- Contact pin of an octal plug: carries current from a soldered lead into a socket, and is plugged and unplugged by hand.
- Datum: the plug's front face.
- Socket side, IEC 60067: 2.36 mm diameter, reaching 10 mm forward. It enters a 2.8 mm hole and then two sprung leaves.
- Plug base: 3 mm thick at the pin, with a 2.4 mm hole. The hole is widened to 3.6 mm for the first 0.7 mm behind the front face, and nothing but the pin may stand proud there.
- Lead: AWG22, soldered from behind.
- Current: 3 A at 250 V.
- Unplugging takes up to 60 N over eight pins, so 7.5 N each; plugging in pushes the other way.
- Closed cabinet, -10 to 50 °C.
- Eight in each plug: 800,000 a year.

At 800,000 a year, cold heading from brass wire forms the pin without wasting metal as chips. C260 is ductile enough to be headed and then flared in the base. Nickel plating protects the sliding contact surface.

- **Held both ways:** a 3.4 x 0.7 mm collar lies in the recess, flush with the front face, and takes the push of plugging in. Behind the base the tail is flared to 3.2 mm, 0.4 mm past the hole's edge all round, and takes the 7.5 N pull.
- **Point:** a 0.5 mm chamfer leaves a 1.36 mm tip, which finds the 2.8 mm hole and spreads the leaves.
- **Solder cup:** 1.4 mm bore, 2.4 mm deep, takes the AWG22 conductor. The depth is under two diameters, short enough to extrude backward.
- **Current:** the thinnest section, round the cup, is 0.785 x (2.36² - 1.4²) = 2.8 mm². At 3 A that is 1.1 A/mm².

CAD program (CadQuery, mm):

```python
"""Pin. Its tail is a solder cup, flared over the base"""

import cadquery as cq

PIN_D = 2.36
PIN_L = 10
PIN_POINT = 0.5
COLLAR_D, COLLAR_T, PIN_GRIP, FLARE_D, FLARE_T, CUP_D, CUP_DEPTH = 3.4, 0.7, 3, 3.2, 0.4, 1.4, 2.4

r, top = PIN_D / 2, PIN_GRIP + FLARE_T
pin = (
    cq.Workplane("XZ")
    .polyline([
        (0, -PIN_L), (r - PIN_POINT, -PIN_L), (r, -PIN_L + PIN_POINT),
        (r, 0), (COLLAR_D / 2, 0), (COLLAR_D / 2, COLLAR_T), (r, COLLAR_T),
        (r, PIN_GRIP), (FLARE_D / 2, PIN_GRIP), (FLARE_D / 2, top), (CUP_D / 2, top),
        (CUP_D / 2, top - CUP_DEPTH), (0, top - CUP_DEPTH),
    ])
    .close()
    .revolve(360, (0, 0, 0), (0, 1, 0))
)

result = pin
```
